Design the metal rear end of a tubular sensor: it closes the barrel and carries the M12 x 1 male plug thread. Take the barrel's inner step as zero. There the bore widens from 25 to 26 mm, and it ends at 5 mm. The shell must be held and sealed in that bore against a metre of water.

A plastic contact insert enters from behind. It needs a 9.4 mm bore from 10.7 mm back to the shell's end at 19 mm, a 7.8 mm bore just ahead of that, and a keying notch. LEDs sit on the axis at 7.6 mm and must be visible all round through a translucent moulding. The barrel is filled with epoxy through this part, away from the contacts. A trodden cable pulls 100 N sideways at 60 mm. We need 100,000 a year at low cost.

Thread, neck, ports and notch in one piece suit a zinc die casting. Only the two seats are turned and the windows drilled, then it is nickel plated over copper.

The front seat is 26.05 mm, knurled and pressed into the 26 mm bore. Ahead of it a groove of 24.4 mm takes a 24 x 1 O-ring, squeezed 20%.

Four 3.6 mm windows at 8.6 mm show the light. The side pull acts 51.4 mm behind them, and the 10.7/7.8 mm neck keeps about 230 mm⁴ there, so it sees 5,140 x 5.35 / 230 = 120 MPa. The bore reaches 9.4 mm only behind the windows for that reason.

Two tapered 3 mm ports in the back serve as resin inlet and riser. Flats where the thread crosses the parting keep flash out of the thread. The notch for the insert's lug lies on the parting as well.

CAD program (CadQuery, mm):

```python
"""Plug shell."""

from math import radians, tan
import cadquery as cq

LENGTH = 58
PRESS_METAL = 0.05  # tight on the diameter before knurling
THREAD_D = 30
BARREL_L = 43
EDGE = 0.2
SHELL_SEAT_D = 26
SHELL_SEAT_L = 5
PLUG_D = 12
PLUG_FROM = 50.3
PLUG_TO = 56
NECK_D = 10.7
PARTING, SEAM_H, SEAM_W, FLAT_DRAFT = 45, 0.08, 0.3, 1
BACK_DRAFT, CAST_DRAFT, CORE_DRAFT, CAST_STOCK = 5, 2, 1, 0.4
WINDOWS, WINDOW_D, WINDOW_AT = 4, 3.6, 46.6
RIM_L = 1
SHELL_AT, SHELL_END = BARREL_L - SHELL_SEAT_L, LENGTH - RIM_L
SHELL_WALL, SKIRT_BORE, NECK_BORE, INSERT_SEAT_D, SHELL_FILLET, PILOT_PLAY = 1.5, 22, 7.8, 9.4, 0.5, 0.15
SEAT_CONE_FROM, SEAT_CONE_TO = 48.1, 48.7  # the neck keeps its thick wall past the windows, and widens to the insert's seat behind them
PORT_D, PORT_CIRCLE, PORT_DRAFT = 3, 16.4, 4  # the resin's fill port and riser in the shell's back
LUG_W, LUG_L, LUG_PLAY = 1.2, 0.6, 0.1  # keys the insert to the shell
RING_CORD = 1
RING_GROOVE_D = 24.4
RING_GROOVE_W = 1.4
RING_GROOVE_AT = 1
SOCKET_L = 9
INSERT_FLOOR, INSERT_GAP = 1.8, 0.1
SOCKET_FLOOR = LENGTH - SOCKET_L
INSERT_AT = SOCKET_FLOOR - INSERT_FLOOR
GUIDE_SHOULDER, GUIDE_L, SHELL_L = SHELL_SEAT_L - SHELL_WALL, INSERT_AT - INSERT_GAP - SHELL_AT, SHELL_END - SHELL_AT


def slope(length, angle):
    return length * tan(radians(angle))


def half(points):
    """The corners of a half section, from (diameter, z)."""
    return [(d / 2, z) for d, z in points]


def turned(points):
    """A solid of revolution about Z, from (diameter, z)."""
    return cq.Workplane("XZ").polyline(half(points)).close().revolve(360, (0, 0, 0), (0, 1, 0))


def port_cores():
    """The two pins that core the resin's ports, opposite each other and in line with two of the windows."""
    pin = cq.Solid.makeCone(PORT_D / 2, PORT_D / 2 - slope(2 * SHELL_WALL, PORT_DRAFT), 2 * SHELL_WALL)
    return (
        cq.Workplane("XY", origin=(0, 0, GUIDE_SHOULDER))
        .polarArray(PORT_CIRCLE / 2, PARTING + 90, 360, 2)
        .eachpoint(pin, True)
    )


def lug_notch():
    """In the end of the neck, on the parting."""
    return (
        cq.Workplane("XY", origin=(NECK_D / 2, 0, SHELL_L))
        .rect(NECK_D - NECK_BORE, LUG_W + LUG_PLAY)
        .extrude(-(LUG_L + LUG_PLAY))
    )


INSERT_SEAT = [(NECK_BORE, SEAT_CONE_FROM - SHELL_AT), (INSERT_SEAT_D, SEAT_CONE_TO - SHELL_AT), (INSERT_SEAT_D, SHELL_L)]


def make_shell_casting():
    """As cast, parted on the XZ plane, with stock on both seats."""
    seat, back = SHELL_SEAT_D + 2 * CAST_STOCK, SHELL_SEAT_L + slope((SHELL_SEAT_D - NECK_D) / 2, BACK_DRAFT)
    start, end, step = PLUG_FROM - SHELL_AT, PLUG_TO - SHELL_AT, (PLUG_D - NECK_D) / 2
    floor, cored, cone = SKIRT_BORE - 2 * slope(GUIDE_SHOULDER, CAST_DRAFT), INSERT_SEAT_D - 2 * CAST_STOCK, SEAT_CONE_TO - SHELL_AT
    points = half([(SKIRT_BORE, 0), (seat, 0), (seat, SHELL_SEAT_L), (NECK_D, back), (NECK_D, start), (PLUG_D, start + step), (PLUG_D, end - step),
                   (NECK_D, end), (NECK_D, SHELL_L), (cored + 2 * slope(SHELL_L - cone, CORE_DRAFT), SHELL_L), (cored, cone), (NECK_BORE, cone), (NECK_BORE, GUIDE_L),
                   (NECK_BORE + 2 * slope(GUIDE_L - GUIDE_SHOULDER, CORE_DRAFT), GUIDE_SHOULDER), (floor, GUIDE_SHOULDER)])
    section = (
        cq.Sketch()
        .polygon(points + points[:1])
        .vertices(
            cq.selectors.NearestToPointSelector((NECK_D / 2, back, 0))
            + cq.selectors.NearestToPointSelector((floor / 2, GUIDE_SHOULDER, 0))
        )
        .fillet(SHELL_FILLET)
    )
    body = cq.Workplane("XZ").placeSketch(section).revolve(360, (0, 0, 0), (0, 1, 0))

    ridge = NECK_D / 2 + SEAM_H
    flats = (  # drafted flats where the thread crosses the parting
        cq.Workplane("XY", origin=(0, 0, start))
        .polyline([(ridge, 0), (ridge - slope(PLUG_D / 2, FLAT_DRAFT), -PLUG_D / 2), (PLUG_D, 0), (ridge - slope(PLUG_D / 2, FLAT_DRAFT), PLUG_D / 2)])
        .close()
        .extrude(end - start)
        .mirror("YZ", union=True)
    )
    seam = (  # parting seam along the neck
        cq.Workplane("XY", origin=(0, 0, SHELL_SEAT_L))
        .polyline([(ridge, 0), (ridge - 2 * SEAM_H, SEAM_W), (ridge - 2 * SEAM_H, -SEAM_W)])
        .close()
        .extrude(SHELL_L - SHELL_SEAT_L)
        .mirror("YZ", union=True)
    )
    return body.cut(flats).union(seam).cut(port_cores()).cut(lug_notch())


SHELL_SPIGOT = [(SHELL_SEAT_D - 2 * EDGE - PILOT_PLAY, 0), (SHELL_SEAT_D - PILOT_PLAY, EDGE), (SHELL_SEAT_D - PILOT_PLAY, RING_GROOVE_AT + RING_GROOVE_W),
                (SHELL_SEAT_D + PRESS_METAL, RING_GROOVE_AT + RING_GROOVE_W + EDGE), (SHELL_SEAT_D + PRESS_METAL, SHELL_SEAT_L + 1)]

# turned seat, knurled behind the O-ring groove
seat_cut = turned(SHELL_SPIGOT + [(THREAD_D, SHELL_SEAT_L + 1), (THREAD_D, 0)])
ring_groove = (
    cq.Workplane("XZ")
    .moveTo(RING_GROOVE_D / 2, RING_GROOVE_AT)
    .rect(2 * RING_CORD, RING_GROOVE_W, centered=False)
    .revolve(360, (0, 0, 0), (0, 1, 0))
)
insert_bore = turned([(0, SEAT_CONE_FROM - SHELL_AT), *INSERT_SEAT, (0, SHELL_L)])  # bored seat of the insert

windows = (
    cq.Workplane("XY", origin=(0, 0, WINDOW_AT - SHELL_AT))
    .polarArray(NECK_D / 2, PARTING, 360, WINDOWS)
    .eachpoint(cq.Solid.makeCylinder(WINDOW_D / 2, WINDOW_D, cq.Vector(-WINDOW_D / 2, 0, 0), cq.Vector(1, 0, 0)), True)
)

result = make_shell_casting().cut(seat_cut).cut(ring_groove).cut(insert_bore).cut(windows)
```
